A nose camera 19 mm wide hangs between two upright plates, 4,000 a year, and its tilt is set by hand from 8° down to 40° up, then clamped. Taking the camera's pivot as datum, the bay's floor is 16 mm below and its roof 19 mm above; the floor is 3 mm thick and the roof 2 mm, and each has a slot of 2.7 x 6.2 mm centred 10 mm behind the pivot. The camera has M2 threads in its side at the pivot and 6 mm below it, its lens reaches 14.2 mm forward with a front rim 12.8 mm across, and it weighs 5 g under accelerations of 50 m/s², with knocks from branches and the ground.

The plate holds the camera, sets its tilt range and takes knocks for the lens. It is routed from 2.5 mm carbon fibre epoxy sheet, which fits the 2.7 mm slots with 0.1 mm a side.

A 6 mm tab at top and bottom enters the slots, so floor and roof trap the plate without brackets. The body is 34.9 mm high in the 35 mm bay, which lets the roof seat on its own supports. Round reliefs beside each tab let the shoulders sit flat.

The pivot is a 2.2 mm hole. Around it, at 6 mm radius, runs an arc slot of 48° for the second screw. The slot's ends are the tilt stops, and the second screw gives the clamp a lever against slipping. The front edge is an arc of 16.5 mm radius about the pivot, 2.3 mm beyond the lens when level. It covers the lens at every tilt: the front rim is √(14.2² + 6.4²) = 15.6 mm from the pivot, so it stays 0.9 mm inside the arc. An edge only 14.5 mm ahead of the pivot would leave the rim 1.1 mm proud with the camera 24° up, to take the knock itself. The rim sweeps from 32° below level to 64° above. The arc runs from 41° below to 50° above, and the straight edges that carry on from it to floor and roof lie farther from the pivot still. Two windows save mass.

The model, in build123d:

```python
"""Camera plate. Lies flat: x runs aft (the Y in the names below), y is the height above the bay's floor, and the camera's pivot is at (-95, 16)."""

from build123d import *

FOOT_T = 8
ARM_T = 6
PLATE_T = 3
BAY_H = 35
TOP_T = 2
CHEEK_T = 2.5
Z_ARM = FOOT_T
Z_SEAT = Z_ARM + ARM_T
Z_BAY = Z_SEAT + PLATE_T
Z_TOP = Z_BAY + BAY_H
Z_DECK = Z_TOP + TOP_T
M2_HOLE = 2.2
TAB_Y = -85
TAB_L = 6
CHEEK_H = BAY_H - 0.1
CHEEK_OUTLINE = [(-76, 0, 1), (-103, 0, 1.5), (-118.5, 18, 16.5), (-98, CHEEK_H, 3), (-77, CHEEK_H, 1), (-78, 29, 4), (-84, 18, 12), (-77, 6, 4)]  # x, y, corner radius; the 16.5 is centred on the pivot, to clear the lens's rim
CHEEK_WINDOWS = [[(-101, 22, 1.5), (-86.5, 22, 1.5), (-83, 30, 1.5), (-95, 30, 1.5)], [(-92.5, 4.5, 1.5), (-81.5, 4.5, 1.5), (-86, 12, 1.5), (-90.5, 12, 1.5)]]
TAB_RELIEF_R = 1.1
PIVOT_Y, PIVOT_Z, CAMERA_DIP = -95, 33, 8
TILT_RANGE, TILT_ARM = 48, 6  # a second screw runs in an arc slot under the pivot


def outline(corners, plane=Plane.XY):
    """A face through corners (x, y, radius)."""
    clockwise = sum(a[0] * b[1] - a[1] * b[0] for a, b in zip(corners, corners[1:] + corners[:1])) < 0
    with BuildSketch() as sketch:
        Polygon(*[c[:2] for c in (corners[::-1] if clockwise else corners)], align=None)
        for x, y, radius in corners:
            if radius:
                fillet(sketch.vertices().sort_by_distance((x, y, 0))[0], radius)
    return plane * sketch.face()


with BuildPart() as plate:
    extrude(outline(CHEEK_OUTLINE), CHEEK_T)
    with BuildSketch():
        with Locations((TAB_Y, -PLATE_T + 0.2)):
            Rectangle(TAB_L, PLATE_T, align=(Align.CENTER, Align.MIN))
        with Locations((TAB_Y, Z_DECK - Z_BAY)):
            Rectangle(TAB_L, TOP_T + 1, align=(Align.CENTER, Align.MAX))
    extrude(amount=CHEEK_T)
    with Locations(*[(TAB_Y + side * (TAB_L / 2 + TAB_RELIEF_R), z) for side in (1, -1) for z in (0, CHEEK_H)]):
        Hole(TAB_RELIEF_R)
    for window in CHEEK_WINDOWS:
        extrude(outline(window), CHEEK_T, mode=Mode.SUBTRACT)
    with Locations((PIVOT_Y, PIVOT_Z - Z_BAY)):
        Hole(M2_HOLE / 2)
    with BuildSketch():
        SlotArc(Pos(PIVOT_Y, PIVOT_Z - Z_BAY) * Edge.make_circle(TILT_ARM, start_angle=270 + CAMERA_DIP - TILT_RANGE, end_angle=270 + CAMERA_DIP), M2_HOLE)
    extrude(amount=CHEEK_T, mode=Mode.SUBTRACT)

result = plate.part
```
